Turning a lantern's wick up and down is this part's job. It is fixed to the end of a 2.5 mm steel shaft, whose feed wheels grip the wick at 3.7 mm radius, and it turns without a stop. Beside it a filler cap unscrews past, so 1 mm behind the shaft's end nothing may reach more than 9 mm from the shaft's axis. It is worked with finger and thumb, outdoors, and 100,000 are made a year.

A thumb needs a rim to hold, and the filler cap limits its size. I take 16.6 mm diameter, which leaves 0.7 mm to the limit. Its 8.3 mm radius against the wheels' 3.7 mm means the fingers push with less than half the force that moves the wick.

The knob is a shallow cup, drawn in two steps from DC01 sheet, tumbled and painted. The sheet is 1 mm thick, which gives the stud weld on the shaft's end some metal to hold. The centre is sunk 1 mm below the rim's face, and the shaft butts on its back.

The rim is 3 mm deep with 1.5 mm corners at its front. Its back edge, which the fingertips also touch, is cut square, and the tumbling has to blunt it. It hides the joint, because it reaches 1 mm behind the shaft's end. I leave the rim plain.

The part in FreeCAD (millimetres):

```python
"""Knob. Z runs along the shaft's axis, away from the shaft; z = 0 is the rim's open back, 1 mm behind the shaft's end."""

import FreeCAD as App
import Part
from FreeCAD import Vector

KNOB_T = 1
KNOB = [(0, 2), (3.5, 2, 1), (5, 3, 1.5), (8.3, 3, 1.5), (8.3, 0)]


def edges_at(shape, z):
    """The edges centred at height z."""
    return [edge for edge in shape.Edges if abs(edge.CenterOfMass.z - z) < 1e-4]


points = [Vector(corner[0], 0, corner[1]) for corner in KNOB] + [Vector(0, 0, 0)]
profile = Part.Face(Part.makePolygon(points + points[:1]))
knob = profile.revolve(Vector(0, 0, 0), Vector(0, 0, 1), 360)

knob = knob.makeFillet(KNOB[1][2], edges_at(knob, KNOB[1][1]))
knob = knob.makeFillet(KNOB[2][2], edges_at(knob, KNOB[2][1])).Solids[0]

back = min(knob.Faces, key=lambda face: face.CenterOfMass.z)
result = knob.makeThickness([back], -KNOB_T, 1e-4, True)
Part.show(result)
```
